Turns a servo's rotation into the pull and push of a rod that moves a robot's forearm.

- Servo horn: hub 6.9 mm across, which has to pass through this piece. Its two opposite arms lie on the face away from the servo and take 2 mm screws at 11.5 mm from the axis.
- Rod pin: an M3 screw 33 mm from the axis, in line with the horn's arms. It must stay fixed in this piece while the rod turns on it.
- Torque: 0.18 N m when the servo stalls. The rod then pulls with up to 16 N at a shallow angle.
- Travel: 120°, indoors, often reversed.
- Yearly need: 2,000.

The rod's crosswise force at stall is 0.18 N m / 33 mm = 5.5 N. The critical section is at the horn screw, 21.5 mm from the pin. There a bar 9 mm wide and 3 mm thick, less a 2.3 mm hole, sees 3.7 MPa, the rod's lengthwise pull of 15 N included. The rod runs beside the crank, 3.1 mm from middle to middle, so that pull also bends the bar flatwise: 46 N mm on a section modulus of 10 mm³ adds 4.6 MPa. About 8 MPa in all is still little for acrylic, which breaks at some 70 MPa, so I laser cut the crank from 3 mm sheet.

Round the hub the bar swells to a 12 mm boss. The hole is 7.2 mm, which leaves 2.4 mm of wall. A short tail, 7 mm wide, runs back to the second horn screw. With both arms screwed down, two screws 23 mm apart share the load; the one nearer the pin takes about 13 N.

The pin forms its own thread in a 2.6 mm hole, so it stays put without a nut. The rounded end leaves 3.2 mm of material round it.

The part in CadQuery (millimetres):

```python
"""Crank."""

import math
import cadquery as cq

SHEET = 3
PILOT_D = 2.6  # an M3 screw forms its own thread in it, tight enough to stay as set; a smaller hole cracks acrylic
HUB_D = 6.9
HORN_SCREW_R = 11.5
HORN_CLEAR_D = 2.3
HUB_HOLE_D = HUB_D + 0.3
HORN_ARMS = [(0, 90, 180, 270), (0, 180), (0, 180), (0,)]
TAIL = 33
CRANK_W = 9
HUB_BOSS_D, HORN_TAIL_D = 12, 7


def polar(r, angle, origin=(0, 0)):
    return (origin[0] + r * math.cos(math.radians(angle)), origin[1] + r * math.sin(math.radians(angle)))


def holes(d, *points):
    return cq.Workplane("XY").pushPoints(points).circle(d / 2).extrude(SHEET)


def bar(start, end, width):
    return cq.Workplane("XY").center((start + end) / 2, 0).slot2D(end - start + width, width).extrude(SHEET)


def horn_seat(*angles):
    return holes(HUB_HOLE_D, (0, 0)).union(holes(HORN_CLEAR_D, *[polar(HORN_SCREW_R, a) for a in angles]))


plate = (
    bar(0, TAIL, CRANK_W)
    .union(bar(-HORN_SCREW_R, 0, HORN_TAIL_D))
    .union(cq.Workplane("XY").circle(HUB_BOSS_D / 2).extrude(SHEET))
    .cut(horn_seat(*HORN_ARMS[2]))
    .cut(holes(PILOT_D, (TAIL, 0)))
)

result = plate
```
